The deck closes a launcher's bowl (inside radius 92.7) and carries the throwing unit and the shell; heights are from the bowl's rim, y points back. The bowl has six cupped seats for 6.2 mm bosses at −10, radius 87, every 60° from 30°, those at 30°, 150° and 270° for ST2.9 screws into the deck, the others passing screws up to the shell, which stands at +4 with inside radius 92.9 there and 92.2 at +6, and a 6 x 2 key at (−92, 0); the throwing unit has cups for 6.6 mm posts at (±57, −4.9), height 36.7, and (±57, −37.7), height 40.1, and its 27.7 mm motors hang, tilted 6°, at (±39.3, −25). An infrared receiver, 6.6 wide and 3.4 deep, stands at +9 with its face at y −90.6, in a notch of the shell 8.9 wide at its foot and 13.5 high, wires pass at (−42, 50) and (0, −68), someone leaning adds 115 N from above, and 20,000 are made yearly.

So many seats on one plate suit a moulding, in ABS. The plate is 2 mm thick with its top at +4, inside a rim 4 mm high.

Six bosses reach down into the bowl's cups. They locate the deck, so the spigot can stay 0.75 mm clear of the bowl, and share the 115 N with the rim, which lies on the bowl's edge. A notch over the key allows one position only.

Four posts, 6.6 mm at the tip, rise 33 and 36 mm above the plate to the sloping throwing unit. They are cored from below to avoid sink marks, and ribs 5 to 6 mm high tie their feet together. The motors pass through 34 mm holes, which leave about 3 mm round them for the tilt and for air.

Low arcs, 2 mm high, centre the shell. The receiver stands on a small block between two cheeks, and the wires have 10 mm holes.

The model, in CadQuery:

```python
"""Deck. Z = 0 lies 124 mm below the bowl's rim."""

from math import cos, radians, sin, tan
import cadquery as cq

WALL = 2
DRAFT, FINE_DRAFT = 1, 0.6  # on ribs and bosses; in screw holes
PILOT, CLEAR, BOSS = 2.3, 3.3, 6.2  # for ST2.9 thread-forming screws
LEAD_IN = 15
BOWL_TOP = 124
BOWL_R = 94.7
BOWL_SCREW_AT = 87
BOWL_SEAT = 114  # the floor of its cups
DECK_KEY = (6, 2)
DECK_KEY_AT = 92
DECK_TOP, DECK_R = 128, 93.6
DECK_PLAY = 0.75  # round its spigot
DECK_RIB_H, MOTOR_HOLE = 6, 34
WIRE_HOLE, FEED_WIRE_HOLE, EYE_WIRE_HOLE = 10, (-42, 50), (0, -68)
EYE, EYE_AT, EYE_Z = (6.6, 3.4, 7.6), 90.6, 133  # the infrared receiver: its size, its face, its seat
EYE_SEAT = 7.6
SHELL_R = 95
OUTLET_Z = 183
ELEVATION, NIP_Y, MOUTH_Y = 6, -20, -81
NIP_Z = OUTLET_Z - (NIP_Y - MOUTH_Y) * tan(radians(ELEVATION))
WHEEL_D = 40
WHEEL_GAP = 38.5
WHEEL_X = (WHEEL_GAP + WHEEL_D) / 2
WINDOW_H = 22
PLATE_T = 2.5
PLATE_Z = -WINDOW_H / 2 - PLATE_T
PADS = [(x, y) for x in (-57, 57) for y in (-16.5, 16.5)]
PAD_T = 4
PAD_PILOT_DEPTH = 11
DECK_POST = 6.6
LAUNCHER = cq.Location((0, NIP_Y, NIP_Z), (1, 0, 0), -ELEVATION)
PAD_POINTS = [(LAUNCHER * cq.Location((x, y, PLATE_Z + PLATE_T / 2))).toTuple()[0] for x, y in PADS]


def polar(radius, *angles):
    return [(radius * cos(radians(a)), radius * sin(radians(a))) for a in angles]


DECK_SCREWS = polar(BOWL_SCREW_AT, -90, 30, 150)
SHELL_SCREWS = polar(BOWL_SCREW_AT, -30, 90, 210)


def pin(d, root, tip, points, draft=DRAFT):
    """Round bosses, or cored holes, along Z: d across at the tip and wider toward the root."""
    height = abs(tip - root)
    cone = cq.Solid.makeCone(
        d / 2 + height * tan(radians(draft)), d / 2, height, cq.Vector(0, 0, root), cq.Vector(0, 0, tip - root)
    )
    return cq.Workplane("XY").pushPoints(points).eachpoint(lambda loc: cone.moved(loc))


def pilot(d, mouth, end, points):
    """Deep cored holes, d across at the mouth."""
    return pin(d - 2 * abs(end - mouth) * tan(radians(FINE_DRAFT)), mouth, end, points, FINE_DRAFT)


def prism(width, length, root, tip, x=0, y=0, draft=DRAFT):
    """An oblong drawn along Z: true to size at its root and narrower toward its tip."""
    solid = cq.Workplane("XY").rect(width, length).extrude(abs(tip - root), taper=draft)
    if tip < root:
        solid = solid.rotate((0, 0, 0), (1, 0, 0), 180)
    return solid.translate((x, y, root))


def sector(inner, outer, angle, root, height, draft):
    """A piece of a ring about +Y, narrower all round toward its top."""
    inset, reach = height * tan(radians(draft)), 2 * outer
    half_width = reach * tan(radians(angle / 2))
    ring = (
        cq.Workplane("XZ")
        .polyline([(inner, root), (outer, root), (outer - inset, root + height), (inner + inset, root + height)])
        .close()
        .revolve(360, (0, 0, 0), (0, 1, 0))
    )
    wedge = (
        cq.Workplane("XY", origin=(0, 0, root))
        .polyline([(0, 0), (half_width, reach), (-half_width, reach)])
        .close()
        .extrude(height, taper=draft)
    )
    return ring.intersect(wedge)


under, spigot = DECK_TOP - WALL, BOWL_R - WALL - DECK_PLAY
post_x = PADS[-1][0]

deck = (
    cq.Workplane("XZ")
    .polyline([
        (0, DECK_TOP), (0, under), (spigot - 1.8, under), (spigot - 1.7, BOWL_TOP - 1.6),
        (spigot - 0.4, BOWL_TOP - 1.6), (spigot, BOWL_TOP - 1.2), (spigot, BOWL_TOP),
        (DECK_R, BOWL_TOP), (DECK_R - 0.1, DECK_TOP),
    ])
    .close()
    .revolve(360, (0, 0, 0), (0, 1, 0))
)

# the notch for the bowl's key
deck = deck.cut(prism(DECK_KEY[0] + 2, DECK_KEY[1] + 0.8, BOWL_TOP - 1.6, BOWL_TOP, x=-DECK_KEY_AT, draft=LEAD_IN))

# lips that centre the shell
lip = sector(SHELL_R - WALL - 2.6, SHELL_R - WALL - 1, 30, DECK_TOP, 2, 3)
for angle in range(30, 390, 60):
    deck = deck.union(lip.rotate((0, 0, 0), (0, 0, 1), angle))

deck = deck.union(pin(BOSS, under, BOWL_SEAT, DECK_SCREWS + SHELL_SCREWS))
boss_rib = prism(3, 3, under, BOWL_TOP - 1, x=BOWL_SCREW_AT + 3.4)
for angle in range(30, 390, 60):
    deck = deck.union(boss_rib.rotate((0, 0, 0), (0, 0, 1), angle))

for x in (-post_x, post_x):
    deck = deck.union(prism(1.5, 2 * post_x, DECK_TOP, DECK_TOP + DECK_RIB_H, x=x))
for y in (-post_x + 8, PAD_POINTS[1][1] + 4, post_x / 2):
    deck = deck.union(prism(2 * post_x, 1.5, DECK_TOP, DECK_TOP + DECK_RIB_H - 1, y=y))

for pad_x, pad_y, pad_z in PAD_POINTS:  # posts for the launcher, cored from below
    top = pad_z - PAD_T / 2
    at = [(pad_x, pad_y)]
    deck = (
        deck.union(pin(DECK_POST, DECK_TOP, top, at, 1.5))
        .cut(pin(BOSS - 3, under, top - PAD_PILOT_DEPTH - WALL, at, 1.5))
        .cut(pilot(PILOT, top, top - PAD_PILOT_DEPTH, at))
    )

# the receiver's seat and cheeks
eye_y = -EYE_AT + 1
deck = deck.union(prism(EYE_SEAT, 6.6, DECK_TOP, EYE_Z, y=eye_y))
deck = deck.cut(prism(EYE_SEAT - 3.2, 2.4, EYE_Z, DECK_TOP, y=eye_y + 0.6))
for way in (-1, 1):
    deck = deck.union(
        prism(1.8, 3, DECK_TOP, EYE_Z + EYE[2] - 1, x=way * (EYE[0] / 2 + 0.8), y=eye_y + 2.8)
    )

deck = deck.cut(pilot(PILOT, BOWL_SEAT, under, DECK_SCREWS))
deck = deck.cut(pilot(CLEAR + 0.2, BOWL_SEAT, DECK_TOP, SHELL_SCREWS))

motor_y = NIP_Y - (NIP_Z - DECK_TOP) * tan(radians(ELEVATION))
floor = cq.Workplane("XY", origin=(0, 0, under))
deck = deck.cut(floor.pushPoints([(-WHEEL_X, motor_y), (WHEEL_X, motor_y)]).circle(MOTOR_HOLE / 2).extrude(WALL))
deck = deck.cut(floor.pushPoints([FEED_WIRE_HOLE, EYE_WIRE_HOLE]).circle(WIRE_HOLE / 2).extrude(WALL))

result = deck
```
